Background: a small floor robot drives on two wheels, each on the stub axle of a gear case. This part joins axle and tyre.

Distances are measured inboard from the gear case's face, along the axle.

- Axle end: 7.6 mm across with two flats 5.4 mm apart, from 6.7 to 11.5 mm. A 2.9 mm screw enters its end, and the end face carries a small moulding vestige 2.4 mm off centre.
- The axle's bearing stands in a boss 16 mm across that reaches out to 6.3 mm and doesn't turn.
- Tyre seat: 57 mm across, from 2 to 16 mm.
- Torque: 0.19 N m in duty, 0.7 N m at the motor's current limit. Weight: 13 N.
- The weight should act close to the bearing.
- Floor dust and damp.
- 200,000 a year.

To bring the tyre over the bearing, the hub is a deep cup. Its 2 mm web sits far inboard, at 11.5 to 13.5 mm, and the open side swallows the bearing's boss. The tyre's middle, at 9 mm, then lies close to the bearing.

ABS is cheap, stiff enough and moulds in a plain two-part tool that parts at the web. Six ribs 1.4 mm thick join the central boss to the rim.

The flats carry the torque and the screw only holds the hub on. With two flats 5.3 mm wide and 4.8 mm long, and pressure rising toward their edges, 0.19 N m makes about 8 MPa and 0.7 N m about 31 MPa. The second is acceptable only for short stalls, and is the hub's weak spot.

A groove 0.6 mm deep in the socket's floor clears the vestige on the axle, so the hub seats fully at any half turn. The hub's own gate is on the rim, where the tyre covers it.

The part in CadQuery (millimetres):

```python
"""Wheel hub. The axle is z, with z = 0 on the gear case's face and inboard toward -z; WHEEL_Y and CASE_Y count from the robot's middle."""

import math
import cadquery as cq

WALL = 2
DRAFT = 1
FILLET, ROOT = WALL / 2, WALL / 4  # inside corners between walls and at the boss's root, and at the roots of the ribs
SCREW_HOLE = 3.2
WHEEL_Y = 110.5
WHEEL_W = 14
HUB_D = 57
CASE_Y = 119.5
AXLE_D = 8
AXLE_FLATS = 5.4
BUSH_Z = -6.3
HUB_WEB = -11.5
AXLE_GATE = 2.4  # on the axle's end; the hub has a groove for its vestige

inner, outer = WHEEL_Y - WHEEL_W / 2 - CASE_Y, WHEEL_Y + WHEEL_W / 2 - CASE_Y
web = HUB_WEB - WALL
boss_top = BUSH_Z - 0.4
rib_top = BUSH_Z - 1
rim_r = HUB_D / 2
bore_r = rim_r - WALL - 0.2
boss_r = AXLE_D / 2 + 2.2
slope = math.tan(math.radians(DRAFT))


def at_rib_root(edge):
    """Whether a rib meets the web, the boss or the rim at this edge."""
    c = edge.Center()
    r = math.hypot(c.x, c.y)
    aside = r * abs(math.remainder(math.atan2(c.y, c.x), math.pi / 3))
    crest = edge.geomType() == "LINE" and c.z > rib_top - 0.01
    return r < rim_r - 1.5 and aside < 1 and HUB_WEB - 0.01 < c.z < rib_top + 0.01 and not crest


# rim, web and boss
hub = (
    cq.Workplane("XZ")
    .polyline([
        (0, web),
        (bore_r - (web - inner) * slope, web),
        (bore_r, inner),
        (rim_r - (web - inner) * slope, inner),
        (rim_r, web),
        (rim_r - (outer - web) * slope, outer),
        (bore_r, outer),
        (bore_r - (outer - HUB_WEB) * slope, HUB_WEB),
        (boss_r, HUB_WEB),
        (boss_r - (boss_top - HUB_WEB) * slope, boss_top),
        (0, boss_top),
    ])
    .close()
    .revolve(360, (0, 0), (0, 1))
)
hub = (
    hub.edges("%CIRCLE")
    .filter(lambda e: web - 0.01 < e.Center().z < HUB_WEB + 0.01 and e.radius() < rim_r - 1)
    .fillet(FILLET)
)

# ribs, filleted from the web upward
rib_start, rib_end = AXLE_D / 2 + 1, rim_r - 1.5
ribs = (
    cq.Workplane("XY", origin=(0, 0, HUB_WEB))
    .polarArray((rib_start + rib_end) / 2, 0, 360, 6)
    .rect(rib_end - rib_start, 1.4)
    .extrude(rib_top - HUB_WEB, taper=DRAFT)
)
hub = hub.union(ribs)
hub = hub.edges().filter(at_rib_root).sort(lambda e: e.Center().z).fillet(ROOT)

# socket for the axle's end, with 0.1 of play
mouth = cq.Plane(origin=(0, 0, BUSH_Z), xDir=(1, 0, 0), normal=(0, 0, -1))
flats = cq.Workplane(mouth).rect(AXLE_D + 1, AXLE_FLATS + 0.1).extrude(BUSH_Z - HUB_WEB, taper=DRAFT)
socket = (
    cq.Workplane(mouth)
    .circle((AXLE_D - 0.4 + 0.1) / 2)
    .extrude(BUSH_Z - HUB_WEB, taper=DRAFT)
    .intersect(flats)
)
groove = cq.Workplane("XY", origin=(0, 0, HUB_WEB)).slot2D(2 * AXLE_GATE + 2.2, 2.2).extrude(-0.6)
screw_hole = cq.Workplane("XY", origin=(0, 0, web)).circle(SCREW_HOLE / 2).extrude(WALL)

result = hub.cut(socket).cut(groove).cut(screw_hole).mirror("XZ")
```
